Wipes hard floors under a household robot, two side by side, and is changed by the user. Datum: the pad's turning axis.

- Carrier: flat disc, 128 mm diameter, faced with hook tape; its underside runs 4 mm above the floor. A hub of 12 mm diameter stands 1.5 mm down from it.
- The neighbouring pad turns on an axis 138 mm away.
- Wall edges: the axis lies 120 mm from the centre of a round body of 172 mm radius at the rear, and the pad should reach past that body.
- Water drips through holes in the carrier 46 mm from the axis and must spread.
- 180 rpm; pressed down with 3 N, or 4.3 N on washing studs.
- Washed and dried with warm air after each run.
- 200,000 a year.

Cloth that soaks, spreads water and holds on hook tape suits this carrier, so the pad is plain felt cut from the roll. A flat ring has no seams to tear on the washing studs.

The diameter is a balance. The next axis is 138 mm away, so 136 mm leaves a 2 mm gap between the pads. It also reaches 120 + 68 − 172 = 16 mm past the body, to wipe along a wall when the robot swings its tail toward it. The cloth overhangs its carrier by 4 mm all round, so soft felt meets the skirting board first.

It is 4 mm thick to fill the space under the carrier. The hole in the middle, 36 mm across, clears the hub. Water arrives at 46 mm, well inside the ring, and spreads from there.

On 13,500 mm² the 3 N press with only 0.2 kPa, so the pad wipes; it does not scour.

CAD program (build123d, mm):

```python
"""Mop pad."""

from build123d import *

DRAFT = 0.5
PAD_D = 136
PAD_T = 4


def discs(diameter, *centres):
    with BuildSketch(mode=Mode.PRIVATE) as sketch:
        with Locations(*(centres or [(0, 0)])):
            Circle(diameter / 2)
    return sketch.sketch


def drawn(profiles, start, end, axis="Z", slope=DRAFT):
    """Profiles extruded along an axis, narrowing by the draft. They are drawn in (y, z), (x, z) or (x, y)."""
    way = Vector(*(float(axis == name) for name in "XYZ"))
    plane = Plane(way * start, x_dir=(0, 1, 0) if axis == "X" else (1, 0, 0), z_dir=-way if axis == "Y" else way)
    way, solids = way * (1 if end > start else -1), []
    for face in (f for p in (profiles if isinstance(profiles, list) else [profiles]) for f in p.faces()):
        solid = extrude(plane * face, abs(end - start), dir=way, mode=Mode.PRIVATE).solid()
        if slope:
            walls = [f for f in solid.faces() if abs(f.normal_at().dot(way)) < 0.5]
            solid = solid.draft(walls, Plane(plane.origin, z_dir=way), slope)
        solids.append(solid)
    return solids


def pad(profiles, start, end, axis="Z", slope=DRAFT):
    add(drawn(profiles, start, end, axis, slope))


def plate(profiles, start, end, axis="Z"):
    pad(profiles, start, end, axis, 0)


with BuildPart() as cloth:
    plate(discs(PAD_D) - discs(36), 0, PAD_T)

result = cloth.part
```
